The inboard end of a robot's motor wheel needs a cover that turns with the wheel and carries its larger bearing. With z = 0 at the chassis face and z outward, its neighbours are:

- a fixed axle with a 48 mm flange that ends at z = 8.5;
- a 24 × 32 × 4 lip seal from z = 9.5, running on the axle;
- a 20 × 37 × 9 bearing from z = 14 to 23, whose outer ring turns;
- the wheel shell, with a 117 mm bore, its end face at z = 12 and ten M3 threads on a 124.6 mm circle;
- a magnet ring in that bore, starting at z = 14.5;
- fixed coils between radii 36 and 50, reaching in to z = 12.9;
- a tyre on a 132 mm seat, which the cover must keep from sliding off.

The bearing takes up to 1.2 kN when the wheel is pushed sideways. The joint must keep out dust and splashes. Yearly need: 1,000.

Bearing, seal and shell must share one axis, so this is an A356 gravity die casting with its seats turned. The die gives the ribs and the thin wall at little cost at this volume.

The bearing seat is 36.98 mm, a press fit for the turning ring, in a hub with a 3 mm wall. Aluminium grows more than steel, and the 0.02 mm of press is gone once the wheel is some 57 K warmer, so the ring is also set with retaining compound. The seal has its own 32 mm seat in front. A spigot of 116.95 mm centres the cover in the shell with 0.05 mm of play. It ends at z = 14.2, just short of the magnet ring.

The wall is 3.3 mm thick and stays 1.6 mm from the coils. Six ribs run from the hub to radius 32.8, where they stop before the windings, and stiffen the wall against the bearing's load.

The rim is 135 mm across, so it stands 1.5 mm above the tyre's seat and traps the bead. Ten screw heads are sunk 1.8 mm, with 2.2 mm of metal under each. The face stays 1 mm off the axle's flange.

The joint with the shell is bare metal, and the ten screw holes open into it, so alone it doesn't surely keep splashes out. A thin bead of anaerobic flange sealant therefore goes on the shell's end face, on the 2 mm between the bore and the screw holes, just before the shell is pushed onto the cover. There it stops water from the rim and from the screw holes alike. It sets only once the joint is closed, and lets metal meet metal, so the screws stay tight. Whoever opens the wheel must clean both faces and lay a new bead.

The model, in FreeCAD:

```python
"""Wheel cover."""

import math
import FreeCAD as App
import Part
from FreeCAD import Vector

LIP_R = 67.5
RIM_Z = 12  # the joint with the shell, closed with flange sealant inside the ring of screw holes
COVER_Z, COVER_WALL, COVER_SCREWS, COVER_SCREW_R, COVER_SCREW_ANGLE = 8, 3.3, 10, 62.3, 18
HEAD_SINK_D, HEAD_SINK = 6.5, 1.8
FLANGE_D = 48
SEAL_OD = 32
SEAL_Z = 9.5
BIG_OD = 37
BIG_W = 9
BIG_Z = 14
CLIP_Z = BIG_Z + BIG_W
BEARING_PRESS = 0.02
COVER_HUB_R, COVER_CONE_R, SPIGOT_Z, SPIGOT_PLAY, COVER_RIBS, COVER_RIB_R = 21.5, 28, 14.2, 0.05, 6, 35
RIB_W = 3
STATOR_R = 52.4
AIR_GAP = 0.6
MAGNET_T = 2.5
FLUX_IN_R = STATOR_R + AIR_GAP + MAGNET_T
FLUX_R = 58.5


def outline(points):
    """A face of straight lines; it is a half section (r, z) to revolve."""
    corners = [Vector(r, 0, z) for r, z in points]
    return Part.Face(Part.makePolygon(corners + corners[:1]))


def cover_inside():
    """The faces of the cover that stay as cast, from the hub to the spigot."""
    wall = COVER_Z + COVER_WALL
    return [(COVER_HUB_R, CLIP_Z), (COVER_HUB_R + 0.5, BIG_Z + 0.5), (COVER_CONE_R, wall), (FLUX_IN_R - 1.5, wall), (FLUX_IN_R - 0.5, wall + 0.8), (FLUX_IN_R - 0.3, SPIGOT_Z)]


def cover_bore():
    """Bearing seat and seal seat, from the inside out."""
    seat = (BIG_OD - BEARING_PRESS) / 2
    return [(seat + 0.5, CLIP_Z), (seat, CLIP_Z - 0.5), (seat, BIG_Z), (SEAL_OD / 2, BIG_Z), (SEAL_OD / 2, SEAL_Z + 0.4), (SEAL_OD / 2 + 0.4, SEAL_Z)]


def rectangle(x0, x1, width, z):
    """A closed wire from x0 to x1 at height z, centred on the x axis."""
    y = width / 2
    return Part.makePolygon([Vector(x0, -y, z), Vector(x1, -y, z), Vector(x1, y, z), Vector(x0, y, z), Vector(x0, -y, z)])


def rib(r0, r1, z, high):
    """A cast rib along +x that stands high at r0 and slopes down to r1, which it reaches 1 mm below the wall's face; its flanks are drafted."""
    foot = rectangle(r0, r1, RIB_W + 0.6, z - math.copysign(1, high))
    top = rectangle(r0, r1 - 3 * abs(high), RIB_W - 0.4, z + high)
    return Part.makeLoft([foot, top], True)


def cover_ribs():
    one = rib(COVER_HUB_R - 1, COVER_RIB_R, COVER_Z + COVER_WALL, 2.6)
    return [one.rotated(Vector(0, 0, 0), Vector(0, 0, 1), k * 360 / COVER_RIBS) for k in range(COVER_RIBS)]


spigot = FLUX_R - SPIGOT_PLAY / 2
section = outline([*cover_inside(), (spigot - 0.5, SPIGOT_Z), (spigot, SPIGOT_Z - 0.5), (spigot, RIM_Z), (LIP_R, RIM_Z), (LIP_R, COVER_Z + 0.5), (LIP_R - 0.5, COVER_Z),
                   (FLANGE_D / 2 + 2.5, COVER_Z), (FLANGE_D / 2 + 1, SEAL_Z), *cover_bore()[::-1]])
part = section.revolve(Vector(0, 0, 0), Vector(0, 0, 1), 360)
part = part.fuse(cover_ribs()).removeSplitter()

holes = []
for k in range(COVER_SCREWS):
    angle = math.radians(COVER_SCREW_ANGLE + k * 360 / COVER_SCREWS)
    base = Vector(COVER_SCREW_R * math.cos(angle), COVER_SCREW_R * math.sin(angle), COVER_Z)
    head = Part.makeCylinder(HEAD_SINK_D / 2, HEAD_SINK, base)
    holes.append(head.fuse(Part.makeCylinder(1.7, RIM_Z - COVER_Z, base)))
part = part.cut(holes).removeSplitter()

result = part
Part.show(result)
```
